Nine M8 screws of class 12.9 hold a robot's aluminium elbow housing to its gearbox. Tightened to about 30 kN each, their heads would sink into the casting, so something must go between.

- Screws: on a 65 mm circle, in three groups of three; groups 120° apart, 24° between neighbours. Heads 13 mm across.
- Seat: a round pocket in the housing, 79.5 mm across and 4 mm deep.
- A 20 mm shaft turns through the middle.
- The joint passes 600 N m at peak and sits in grease.
- It is fitted through a deep opening, 80 mm across, so loose small pieces are unwelcome.
- 1,500 robots a year, one joint each.

Under a bare 13 mm head with a 9 mm hole there are only 69 mm² of metal, and 30 kN would press 435 MPa on the aluminium. That is far beyond what the casting bears.

One steel ring under all nine heads solves this and goes in as a single piece. It measures 79 mm outside and 48 mm inside, so every head rests fully on it, and it drops into the pocket with 0.5 mm of play. The long gaps between the groups carry little, so I count only the metal near the heads. Through 5 mm of steel the load spreads about 3 mm beyond each head, and a group of three presses on some 430 mm². The pressure there falls to 90 kN / 430 mm² = 209 MPa, less than half. Under a seat, cast aluminium bears about its tensile strength, which is at least 230 MPa for A356 in the T6 temper. So the ring holds, but with little to spare, and the housing must be of that temper.

It is 5 mm thick, so that it spreads the load instead of dishing. I turn it from C45 tube and drill the nine 9 mm holes. The 48 mm bore leaves the shaft plenty of room. Oil is protection enough in grease.

The part in FreeCAD (millimetres):

```python
"""Washer ring."""

import math

import FreeCAD as App
import Part
from FreeCAD import Vector

LEAD = 0.5  # lead-in chamfer
CLEAR = {3: 3.4, 4: 4.5, 5: 5.5, 6: 6.6, 8: 9, 10: 11, 12: 13.5, 16: 18}


def polar(r, angle, about=(0, 0)):
    return about[0] + r * math.cos(math.radians(angle)), about[1] + r * math.sin(math.radians(angle))


HUB_PCD, HUB_M = 65, 8
CLUSTERS, CLUSTER = (60, 180, 300), (-24, 0, 24)  # a carrier has three clusters of three bolts, between the cranks
HUB_PLATE_T = 5  # steel under the heads of the hub screws spreads their preload over the casting
OUTSIDE, INSIDE = 79, 48

ring = Part.makeCylinder(OUTSIDE / 2, HUB_PLATE_T).cut(
    Part.makeCylinder(INSIDE / 2, HUB_PLATE_T + 2, Vector(0, 0, -1)))
ring = ring.makeChamfer(LEAD, [e for e in ring.Edges if isinstance(e.Curve, Part.Circle)])

holes = []
for middle in CLUSTERS:
    for spread in CLUSTER:
        x, y = polar(HUB_PCD / 2, middle + spread)
        holes.append(Part.makeCylinder(CLEAR[HUB_M] / 2, HUB_PLATE_T + 2, Vector(x, y, -1)))

result = ring.cut(holes)
Part.show(result)
```
